- Fixed pin for the middle gear of a spur train in a robot's wrist.
- Datum: the machined face of the cast yoke that holds the pin; z away from it.
- Yoke: a 10 H7 hole, 13 mm deep, reached from one side only.
- On the pin, from z 0: a 0.5 mm shim, then a gear 18 mm wide on two ball bearings, 12 x 28 x 8 mm, with a 2 mm spacer between them. The outer rings turn.
- A cover closes the room at z 26.5.
- Load: the gear is driven on one side and drives on the other with 776 N each. Both forces push the same way, 1,550 N in all, and reverse.
- Grease. 60 a year.

With access from one side and a blind hole, a headed pin pressed into the yoke needs no nut or thread. It is turned in one piece, and shank and journal are ground.

The shank is 10.03 mm, a press fit, and 12 mm long, so it stops on its shoulder before the hole's floor. The journal is 11.99 mm, on which the bearings slide. It is 18.7 mm long: shim, gear and 0.2 mm of end play.

The head is 17 mm wide and 3 mm high. It covers the inner ring but stays off the outer one, and its top clears the cover by almost 5 mm.

The weakest section is the shank at the yoke's face: 1,550 N x 9.5 mm / 98 mm³ = 150 MPa, reversing. That calls for 42CrMo4 rather than mild steel. An 8 mm shank would see about 290 MPa.

CAD program (FreeCAD, mm):

```python
"""Idler pin. The origin is on its shoulder, which stops on the yoke; shim and bearings have 0.2 of end play under its head."""

import FreeCAD as App
import Part
from FreeCAD import Vector

Z = Vector(0, 0, 1)
SHIM_T = 0.5


def half_section(points):
    """The section of a round piece from corners (diameter, z) or (diameter, z, chamfer)."""
    flat, out = [Vector(p[0] / 2, 0, p[1]) for p in points], []
    for k, p in enumerate(points):
        if len(p) == 3:
            for n in (k - 1, (k + 1) % len(flat)):
                out.append(flat[k] + (flat[n] - flat[k]).normalize() * p[2])
        else:
            out.append(flat[k])
    return Part.Face(Part.makePolygon(out + out[:1]))


def turned(points):
    """Revolves a half section about the Z axis."""
    return half_section(points).revolve(Vector(0, 0, 0), Z, 360)


TRANSFER_GEAR_WIDTH = 18
SPUR_BEARING = (12, 28, 8)
SPUR_PIN = (10, 24)
SPUR_SHANK = SPUR_PIN[0] + 0.03
SPUR_JOURNAL = (SPUR_BEARING[0] - 0.01, SHIM_T + TRANSFER_GEAR_WIDTH + 0.2)
SPUR_HEAD = (17, 3)

(journal, neck), (head, height), tip = SPUR_JOURNAL, SPUR_HEAD, -SPUR_PIN[1] / 2
pin = turned([
    (0, tip),
    (SPUR_SHANK, tip, 0.5),
    (SPUR_SHANK, 0),
    (journal, 0),
    (journal, neck),
    (head, neck),
    (head, neck + height, 0.5),
    (0, neck + height),
])

result = pin
Part.show(result)
```
